Near the top of a robot's column, one of these joins each thin ABS shell to a rib's flat metal tab. The same part must serve the front shell and the back one, so two go into each robot, 400 a year.

Datum: the tab's face, midway between its two screws, which are 60 mm apart on a level line. The shell's inside lies 14 mm away there. It leans 3.8 degrees from plumb and comes about 2.7 mm closer 38 mm to either side. The back shell's tab sits 32 mm lower, where the shell comes 2.6 mm closer.

In front, M4 screws come through the tab and need threads in the part, from our stock inserts, 5 mm across and 6 mm long. Behind, M4 screws with 7.6 mm heads come from outside, through 9 mm holes in the shell, and pull the part onto the tab. No screw may clamp the thin shell itself. A visitor may hang on the shell with 100 N.

One face must follow a curved, leaning shell and the other must be flat. Printed in PA12, the block takes the front shell's own surface, less 0.1 mm for glue, with no tool to pay for. Behind, the glue thickens to 0.2 mm at the block's ends.

It is 76 mm wide and 18 mm high. Taking away the two screw holes, about 1,240 mm² is left to bond, so 100 N pulls with 0.08 MPa.

One kind of hole serves both shells. From the tab it is 4.6 mm wide for 8 mm, then 9 mm wide out to the shell. In front the narrow part takes the insert. Behind it clears an M4 screw, whose head lies in the wide part and bears on the step. The screw thus clamps 8 mm of nylon and never the shell.

The insert is knurled and melted in. A narrow part as wide as the insert, 5 mm, won't hold it, since the knurl has no nylon to bite. At 4.6 mm the knurl bites 0.2 mm deep all round, and an M4 screw behind still has 0.3 mm of room all round.

Between the screws a pocket, 44 x 14 mm and 11 mm deep, opens toward the tab. It saves powder and leaves 2 mm walls above and below, with the bonded face whole.

CAD program (build123d, mm):

```python
"""Upper block, drawn in its place on the front shell: the origin lies on the floor in the column's axis, z is up and -y points out to the shell.
The middle of the tab's face, between its screws, is at (0, -45.1, 931)."""

import functools
import math
from bisect import bisect
from itertools import accumulate
from build123d import *

DRAFT = 3
COLUMN = [(138, 86, 22), (153, 94, 31), (178, 107, 47), (210, 122, 71), (255, 134, 94), (285, 134, 102), (310, 133, 103), (340, 131, 101), (490, 120, 91),
          (640, 108, 81), (790, 96, 71), (940, 85, 61), (985, 82, 58), (1005, 80, 54), (1019, 78, 47), (1028, 75, 37), (1034, 70, 25), (1037, 63, 13), (1038, 58, 7)]
COLUMN_WALL = 2.5
COLUMN_FULLNESS = 2.8
RIB_Z = (352, 630, 914)
RIB_SCREW_X = 30
RIB_SCREW_Z = 17
SHELL_BLOCK, SHELL_BLOCK_SEAT, HEAD_ROOM, BOND = (76, 14, 18), 8, 9, 0.1
X, Y, Z = Vector(1, 0, 0), Vector(0, 1, 0), Vector(0, 0, 1)
STANDING = (Align.CENTER, Align.CENTER, Align.MIN)
SIDES = (1, -1)


def mirrored(*points):
    """Each point and its twin on the other side."""
    return [(side * x, *rest) for x, *rest in points for side in SIDES]


def place(point, axis=Z, across=None):
    """A piece's origin at point, with its z along axis and its x along across."""
    return Location(Plane(origin=point, x_dir=across or (Y if abs(axis.X) > 0.9 else X), z_dir=axis))


def boss(points, diameter, length, along=Z, mode=Mode.ADD):
    with Locations(*(place(p, along) for p in points)):
        Cylinder(diameter / 2, length, align=STANDING, mode=mode)


def bore(points, diameter, depth, along=Z):
    boss(points, diameter, depth, along, Mode.SUBTRACT)


def section(z, half_w, half_d):
    """The column's outline at height z: two full arches that lean in from the seam by the draft."""
    edges, power, lean = [], 2 / COLUMN_FULLNESS, half_d * math.tan(math.radians(DRAFT))
    turns = [k * math.pi / 400 for k in range(401)]
    rise = [math.sin(t) ** power if 0 < k < 400 else 0 for k, t in enumerate(turns)]
    for deep in (half_d, -half_d):
        fine = [Vector((half_w - lean * r) * math.copysign(abs(math.cos(t)) ** power, math.cos(t)), deep * r, z) for t, r in zip(turns, rise)]
        run = [0, *accumulate((b - a).length for a, b in zip(fine, fine[1:]))]
        spots = [(bisect(run, s := run[-1] * k / 12) - 1, s) for k in range(1, 12)]
        points = [fine[0], *(fine[i] + (fine[i + 1] - fine[i]) * ((s - run[i]) / (run[i + 1] - run[i])) for i, s in spots), fine[-1]]
        ways = [Vector(-lean, way * deep, 0).normalized() * (run[-1] / 12) for way in SIDES]
        edges.append(Edge.make_spline(points, ways, parameters=list(range(13)), scale=False))
    return Wire(edges)


def even(rows, step):
    """Rows at even steps, on curves that pass through the given ones and never overshoot them."""
    steps = [math.hypot(b[0] - a[0], max(abs(v - u) for u, v in zip(a[1:], b[1:]))) for a, b in zip(rows, rows[1:])]
    rates = [[(v - u) / h for u, v in zip(a, b)] for a, b, h in zip(rows, rows[1:], steps)]
    slopes = [rates[0], *([2 * p * q / (p + q) if p * q > 0 else 0 for p, q in zip(a, b)] for a, b in zip(rates, rates[1:])), rates[-1]]
    out, count = [], round(sum(steps) / step)
    for i in range(count):
        s, k = i * sum(steps) / (count - 1), 0
        while k < len(steps) - 1 and s > steps[k]:
            s, k = s - steps[k], k + 1
        t, h = s / steps[k], steps[k]
        out.append([(1 + 2 * t) * (1 - t) ** 2 * a + t * (1 - t) ** 2 * h * p + t * t * (3 - 2 * t) * b + t * t * (t - 1) * h * q
                    for a, b, p, q in zip(rows[k], rows[k + 1], slopes[k], slopes[k + 1])])
    return out


def column_at(z):
    """Half width and half depth of the column at height z."""
    a, b = next((a, b) for a, b in zip(COLUMN, COLUMN[1:]) if a[0] <= z < b[0])
    return [u + (v - u) * (z - a[0]) / (b[0] - a[0]) for u, v in zip(a[1:], b[1:])]


@functools.cache
def column_body(wall=0):
    """The column as one solid, or the room that a wall leaves inside it."""
    rows, wires = even(COLUMN, 16), []
    for k, (z, half_w, half_d) in enumerate(rows):
        a, b = rows[max(k - 1, 0)], rows[min(k + 1, len(rows) - 1)]
        flares = [math.atan2(b[i] - a[i], b[0] - a[0]) for i in (1, 2)]
        lift = wall * math.sin(sum(flares) / 2)
        in_w, in_d = ((wall - lift * math.sin(flare)) / math.cos(flare) for flare in flares)
        wires.append(section(z + lift, half_w - in_w, half_d - in_d))
    return Solid.make_loft(wires)


def tab_y(z):
    """How far from the mast's axis a rib's tab meets its shell block."""
    return column_at(z)[1] - COLUMN_WALL - SHELL_BLOCK[1]


z = RIB_Z[2] + RIB_SCREW_Z

back = -tab_y(z)
with BuildPart() as block:
    with Locations((0, back, z)):
        Box(SHELL_BLOCK[0], 2 * SHELL_BLOCK[1], SHELL_BLOCK[2], align=(Align.CENTER, Align.MAX, Align.CENTER))
    add(Pos(0, BOND) * column_body(COLUMN_WALL), mode=Mode.INTERSECT)
    with Locations((0, back, z)):
        Box(2 * (RIB_SCREW_X - 8), SHELL_BLOCK[1] - 3, SHELL_BLOCK[2] - 4, align=(Align.CENTER, Align.MAX, Align.CENTER), mode=Mode.SUBTRACT)
    bore(mirrored((RIB_SCREW_X, back, z)), 4.6, SHELL_BLOCK_SEAT, -Y)  # grips a 5 mm insert in front, clears an M4 screw behind
    bore(mirrored((RIB_SCREW_X, back - SHELL_BLOCK_SEAT, z)), HEAD_ROOM, SHELL_BLOCK[1], -Y)

result = block.part
```
